Fifteen of these roll between a 22 mm h5 shaft and a 28 mm G6 bore, both ground and 58 to 64 HRC, and together carry the shaft of a farm gearbox. The most loaded one takes 1,330 N steadily and 2,670 N in shocks, with no thrust, in splash oil at up to 120 °C. Each sits in a cage pocket 14.1 mm long, centred on the roller's mid-plane, and must be held behind edges 2.9 mm apart; 750,000 are needed a year, at low cost.

The shaft and bore fix the diameter at (28 - 22) / 2 = 3 mm, which also overlaps the retaining edges by 0.1 mm. A length of 13.8 mm leaves 0.3 mm of end play, enough to leave the ends as headed; with no thrust they need no grinding.

Less two R0.3 edges, 13.2 mm of the length carries load, so in a shock the line load is 2,670 / 13.2 = 202 N/mm. On the shaft that gives about 2,350 MPa, against the usual 4,000 MPa static limit, so through-hardened 100Cr6 suits.

Straight sides would crowd that stress at the ends. The middle 8.8 mm is therefore cylindrical, and the radius then falls by about 0.005 mm before running tangent into an R0.3 edge. One formed wheel grinds the whole outline centreless, which suits this number. The blanks are cropped from wire and squared up cold, then tumbled and hardened before grinding.

The model, in FreeCAD:

```python
"""Roller."""

import math

import FreeCAD as App
import Part
from FreeCAD import Vector

SHAFT_D, HOUSING_D = 22, 28
ROLLER_D = (HOUSING_D - SHAFT_D) / 2
ROLLER_L = 13.8
ROLLER_EDGE_R = 0.3
CROWN, CROWN_L = 0.007, 2.5  # the radius falls away toward each end and unloads the edges


def roller_section():
    """Half of the lengthwise section: a straight middle, crowned ends and rounded edges, all tangent."""
    r, end = ROLLER_D / 2, ROLLER_L / 2
    straight = end - CROWN_L
    crown_r = (CROWN_L**2 + CROWN**2) / (2 * CROWN)
    # the crown meets the rounded edge at this angle from the radial direction
    angle = math.asin((CROWN_L - ROLLER_EDGE_R) / (crown_r - ROLLER_EDGE_R))
    edge_x = r - crown_r + (crown_r - ROLLER_EDGE_R) * math.cos(angle)
    edge_z = end - ROLLER_EDGE_R

    def on_crown(a):
        return Vector(r - crown_r + crown_r * math.cos(a), 0, straight + crown_r * math.sin(a))

    def on_edge(a):
        return Vector(edge_x + ROLLER_EDGE_R * math.cos(a), 0, edge_z + ROLLER_EDGE_R * math.sin(a))

    def below(point):
        return Vector(point.x, 0, -point.z)

    crown_start, crown_mid, crown_end = Vector(r, 0, straight), on_crown(angle / 2), on_crown(angle)
    edge_mid, edge_end = on_edge((angle + math.pi / 2) / 2), Vector(edge_x, 0, end)
    center = Vector(0, 0, end)

    outline = [
        Part.LineSegment(below(center), below(edge_end)),
        Part.Arc(below(edge_end), below(edge_mid), below(crown_end)),
        Part.Arc(below(crown_end), below(crown_mid), below(crown_start)),
        Part.LineSegment(below(crown_start), crown_start),
        Part.Arc(crown_start, crown_mid, crown_end),
        Part.Arc(crown_end, edge_mid, edge_end),
        Part.LineSegment(edge_end, center),
        Part.LineSegment(center, below(center)),
    ]
    return Part.Face(Part.Wire([curve.toShape() for curve in outline]))


roller = roller_section().revolve(Vector(0, 0, 0), Vector(0, 0, 1), 360)

result = roller
Part.show(result)
```
